Upper case part of a hobby servo; it carries output and mounting ears. Datum: middle of its lower rim, x towards the lead, heights up, mm.

- Case below: 28 × 13.2, with keys 0.9 × 4, 0.8 high, at x = ±13.05. Four 1.4 tapping screws on 24.8 × 9.8 reach 3.5 up.
- Output at x = 6.8: idler Ø11 up to 0.3, wheel Ø10.8 from 2.8 to 7.4, shoulder Ø8.4 to 7.53, journal Ø6 to 10.4. Its lug, 41.5° wide about +x, spans radii 4.05 to 5.4 up to 9.03 and must stop at ±100°.
- Fixed pin Ø1.2 at x = −0.06, top at 9.7. Its gear: wheel Ø11 from 0.5 to 2.6, pinion Ø4.5, end at 7.53.
- Fixings: Ø4.3 holes 35 apart, open outward by 2.2.
- Loads: 24.5 N sideways at 14.3; 0.29 N m on the stops.

Broad walls need 0.9 to fill. Dry use; 200,000 a year.

Bearing, stops and ears belong in one piece, so that the bush's load reaches the fixings without crossing a seam. I mould it in ABS with 1.1 walls and half a degree of draft. Beside the wheels the walls are eased to a radius of 5.7. That leaves 0.9 of wall and 0.19 round the larger wheel.

The output runs in a bush 2.8 long with a bore of 6.07. A second boss holds the pin's top and ends 0.07 above its gear. Two 1.2 thick blocks join bush, roof and side wall, with faces at ±120.8°, where the lug's edges arrive at 100° of travel.

The ears are 1.6 thick. A sideways pull rocks them on their edges: 24.5 × 14.3 / 6.6 = 53 N, 27 N at each fixing. At 3.5 from the wall that bends a 13.2 × 1.6 section to about 17 MPa.

A tower covers the output; beyond the pin the roof steps down to 7.4. The gate is at an ear's tip.

The part in build123d (millimetres):

```python
"""Top cover. Origin: middle of the rim, level with the underside of the ears."""

from collections import namedtuple
from math import radians, tan
from build123d import *

CASE_L, CASE_W, CORNER_R = 28, 13.2, 0.8
UPPER_SEAM = 19.3
WALL = 1.1
DRAFT = 0.5
LEAD_IN, INSIDE_R = 0.3, 0.35
EDGE_R, BLEND_R = 0.2, 0.4
OUTPUT_X = 6.8
CENTRES = 6.86
PIN_X = OUTPUT_X - CENTRES
ROOF_Z, TOWER_Z, BOSS_Z, RING_Z, PIP_Z = 26.7, 29.5, 29.6, 29.7, 30.1
TOWER_CHAMFER = 0.6
BOSS_X, BOSS_D, BOSS_R, RING_D, PIP_D = -0.2, 7.8, 0.8, 8.7, 2.6
SLOPE_X, EAVES_Z, EAVES_R = -5.7, 24.8, 0.1  # the roof's side edges fall from here to the end wall
FIELD_X, FIELD_W, FIELD_TAPER = -12.3, 11.2, 24  # far end of the flat label field, and the lean of its facets
EAR_SPAN, EAR_T, EAR_R = 40.4, 1.6, 0.6
EAR_PITCH, EAR_HOLE_D, EAR_SLOT = 35, 4.3, 2.2  # mounting holes of the 17 g servo bay
CEILING_Z = TOWER_Z - 1.0
PIN_BOSS_D, PIN_FLOOR_Z, BUSH_D = 3.2, 29.2, 7.9
STOP_W, STOP_GAP = 1.2, 0.1
WHEEL_ROOM_R = 5.7  # the side walls are eased beside the wheels
SCREW_DX, SCREW_DY = 24.8, 9.8
POST, TOP_POST = 3.6, 3.2  # from the outside of the walls
PILOT_D = 1.1
PILOT_DEPTH = 4.2
DECK_Z = 17.3
KEY_X, KEY_T, KEY_W, KEY_H, KEY_PLAY = 12.6, 0.9, 4.0, 0.8, 0.02
PILOT_PLAY = 0.01
Stage = namedtuple("Stage", "module pinion wheel pressure_angle shift pinion_addendum pinion_dedendum wheel_addendum face")
STAGES = [Stage(0.196, 8, 55, 20, 0.55, 0.85, 1.35, 1.05, 0.9),
          Stage(0.245, 12, 44, 20, 0.45, 1.0, 1.2, 0.85, 1.0),
          Stage(0.343, 9, 31, 20, 0.4, 0.95, 1.18, 0.9, 2.1),
          Stage(0.392, 9, 26, 25, 0.3, 0.9, 1.3, 1.1, 4.6)]
WHEEL_GAP = 0.2
PIN_D = 1.2
PIN_CHAMFER = 0.15
*GEAR_Z, GEAR_TOP = [DECK_Z + WHEEL_GAP + sum(stage.face + WHEEL_GAP for stage in STAGES[:k]) for k in range(5)]  # undersides of the four wheels, and of what hangs from the roof
JOURNAL_D = 6.0
JOURNAL_PLAY = 0.07
TRAVEL, OVERTRAVEL = 90, 10  # the controller's range each way from the middle, and on to the stops
LUG_ANGLE = 3 * 360 / STAGES[3].wheel  # three pitches that never mesh
ON_FLOOR = (Align.CENTER, Align.CENTER, Align.MIN)
HANGING = (Align.CENTER, Align.CENTER, Align.MAX)


def lean(height):
    """How far a drafted wall moves over that height."""
    return height * tan(radians(DRAFT))


def drafted(outline, start, end, angle=DRAFT, radius=0):
    """The outline, drawn from one height to the other and narrowing on the way; radius rounds the far end."""
    base = Plane((0, 0, start), z_dir=(0, 0, end - start))
    with BuildPart() as prism:
        extrude(Pos(Z=start) * outline, amount=abs(end - start), dir=base.z_dir)
        draft(prism.faces() - prism.faces().filter_by(Axis.Z), base, angle)
        if radius:
            fillet(prism.edges().group_by(Axis(base.origin, base.z_dir))[-1], radius)
    return prism.part


def socket(diameter, depth, lead_in=LEAD_IN):
    """A blind hole along -z with a chamfered mouth."""
    with BuildPart(mode=Mode.PRIVATE) as hole:
        Cylinder(diameter / 2, depth, align=HANGING)
        Cone(diameter / 2, diameter / 2 + lead_in, lead_in, align=HANGING)
    return hole.part


def case_outline(grow=0):
    with BuildSketch() as outline:
        RectangleRounded(CASE_L + 2 * grow, CASE_W + 2 * grow, CORNER_R + grow)
    return outline.sketch


def room_outline(post=POST, inset=0):
    """The inside of the case at a seam, with a screw post in each corner"""
    with BuildSketch() as room:
        Rectangle(CASE_L - 2 * (WALL + inset), CASE_W - 2 * (WALL + inset))
        with GridLocations(CASE_L, CASE_W, 2, 2):
            RectangleRounded(2 * (post + inset), 2 * (post + inset), post + inset - (CASE_L - SCREW_DX) / 2, mode=Mode.SUBTRACT)
        fillet(room.edges().filter_by(GeomType.LINE).sort_by(SortBy.LENGTH)[-4:].vertices(), INSIDE_R)
    return room.sketch


def screw_places():
    return GridLocations(SCREW_DX, SCREW_DY, 2, 2)


def end_keys(play=0):
    """Where the middle case's two keys stand in the top cover"""
    with BuildSketch() as keys:
        with GridLocations(2 * KEY_X + KEY_T, 0, 2, 1):
            Rectangle(KEY_T + 2 * play, KEY_W + 2 * play)
    return keys.sketch


def above_roof(inset=0):
    """What lies above the top cover's low roof, outside (inset 0) or inside (inset WALL)."""
    roof, eaves, step = ROOF_Z - UPPER_SEAM - inset, EAVES_Z - UPPER_SEAM - inset, BOSS_X + inset
    sky, end = PIP_Z - UPPER_SEAM, -CASE_L / 2
    wide = CASE_W / 2 - EDGE_R
    spread = (roof - eaves) * tan(radians(FIELD_TAPER)) - inset * tan(radians(45 - FIELD_TAPER / 2))
    with BuildPart() as above:
        with BuildSketch(Plane.XZ):
            Polygon((end, eaves), (SLOPE_X, roof), (step, roof), (step + lean(sky - roof), sky), (end, sky), align=None)
        extrude(amount=CASE_W, both=True)
        with BuildSketch(mode=Mode.PRIVATE) as field:
            Polygon((FIELD_X, FIELD_W / 2), (FIELD_X, -FIELD_W / 2), (SLOPE_X, -wide), (BOSS_X - WALL, -wide), (BOSS_X - WALL, wide), (SLOPE_X, wide), align=None)
            offset(amount=spread, kind=Kind.INTERSECTION)
        add(drafted(field.sketch, eaves, roof, FIELD_TAPER), mode=Mode.SUBTRACT)
    return above.part


def gear_room():
    """The hollow of the top cover, with the pin's boss, the output's bush and the two stops hanging into it"""
    ceiling, gear_top = CEILING_Z - UPPER_SEAM, GEAR_TOP - UPPER_SEAM
    with BuildPart() as room:
        add(drafted(room_outline(TOP_POST), 0, ceiling, radius=LEAD_IN))
        add(above_roof(WALL), mode=Mode.SUBTRACT)
        with Locations((BOSS_X, 0, 0)):
            Cone(BOSS_D / 2 - WALL + lean(ceiling), BOSS_D / 2 - WALL, ceiling, align=ON_FLOOR)
        for x, height in ((PIN_X, GEAR_Z[3] + WHEEL_GAP - UPPER_SEAM), (OUTPUT_X, ceiling)):
            with Locations((x, 0, 0)):
                Cone(WHEEL_ROOM_R, WHEEL_ROOM_R - lean(height), height, align=ON_FLOOR)
        with BuildSketch(Plane.XY.offset(gear_top)):
            with Locations((PIN_X, 0)):
                Circle(PIN_BOSS_D / 2)
            with Locations((OUTPUT_X, 0)):
                Circle(BUSH_D / 2)
                Rectangle(CASE_W, STOP_W, TRAVEL + OVERTRAVEL + LUG_ANGLE / 2, align=Align.MIN)
            mirror(about=Plane.XZ)
        extrude(amount=ceiling - gear_top, mode=Mode.SUBTRACT)
    return room.part


roof, tower, boss, ring, pip = (z - UPPER_SEAM for z in (ROOF_Z, TOWER_Z, BOSS_Z, RING_Z, PIP_Z))
ceiling, gear_top = CEILING_Z - UPPER_SEAM, GEAR_TOP - UPPER_SEAM
with BuildPart() as cover:
    # Tower and low roof
    add(drafted(case_outline(), 0, tower))
    chamfer(cover.edges().group_by(Axis.Z)[-1], TOWER_CHAMFER)
    fillet(cover.edges().group_by(Axis.Z)[-3], BLEND_R)
    add(above_roof(), mode=Mode.SUBTRACT)
    eaves = cover.edges().filter_by_position(Axis.Z, EAVES_Z - UPPER_SEAM, roof + EDGE_R).filter_by(lambda e: e.bounding_box().min.Z > EAR_T)
    fillet(eaves.filter_by(lambda e: abs((e @ 0.5).Y) > CASE_W / 2 - EAVES_R or (e @ 0.5).X < EDGE_R * 2 - CASE_L / 2), EAVES_R)
    fillet(cover.faces().filter_by(lambda f: f.normal_at().X < -0.99 and f.center().Z > roof)[0].edges().filter_by(lambda e: e.center().Z > roof + EDGE_R), EDGE_R)
    # Round boss over the last pinion, with the pip over the pin
    with BuildPart() as dome:
        with Locations((BOSS_X, 0, roof)):
            Cone(BOSS_D / 2 + lean(boss - roof), BOSS_D / 2, boss - roof, align=ON_FLOOR)
        fillet(dome.edges().sort_by(Axis.Z)[-1], BOSS_R)
    with Locations((BOSS_X, 0, boss)):
        Cylinder(PIP_D / 2, pip - boss, align=ON_FLOOR)
    fillet(cover.edges().sort_by(Axis.Z)[-1], LEAD_IN)
    with Locations((OUTPUT_X, 0, tower)):
        Cylinder(RING_D / 2, ring - tower, align=ON_FLOOR)
    # Slotted ears
    with BuildSketch(mode=Mode.PRIVATE) as ears:
        RectangleRounded(EAR_SPAN, CASE_W, EAR_R)
        with GridLocations(EAR_PITCH, 0, 2, 1):
            Circle(EAR_HOLE_D / 2, mode=Mode.SUBTRACT)
        with GridLocations(EAR_SPAN, 0, 2, 1):
            Rectangle(EAR_SPAN - EAR_PITCH, EAR_SLOT, mode=Mode.SUBTRACT)
        fillet(ears.vertices().filter_by(lambda v: abs(v.X) > EAR_SPAN / 2 - EDGE_R and abs(v.Y) < EAR_SLOT), BLEND_R)
    add(drafted(ears.sketch, 0, EAR_T, radius=EDGE_R))
    # Gear room, output bearing, pin socket, key seats and screw pilots
    add(gear_room(), mode=Mode.SUBTRACT)
    with Locations(Location((OUTPUT_X, 0, gear_top), (180, 0, 0))):
        add(socket(JOURNAL_D + JOURNAL_PLAY, ring - gear_top), mode=Mode.SUBTRACT)
    with Locations(Location((PIN_X, 0, gear_top), (180, 0, 0))):
        add(socket(PIN_D + PILOT_PLAY, PIN_FLOOR_Z - GEAR_TOP, PIN_CHAMFER), mode=Mode.SUBTRACT)
    extrude(end_keys(KEY_PLAY), amount=KEY_H + STOP_GAP, mode=Mode.SUBTRACT)
    with Locations(Location((0, 0, 0), (180, 0, 0))), screw_places():
        add(socket(PILOT_D, PILOT_DEPTH, EDGE_R), mode=Mode.SUBTRACT)

result = cover.part
```
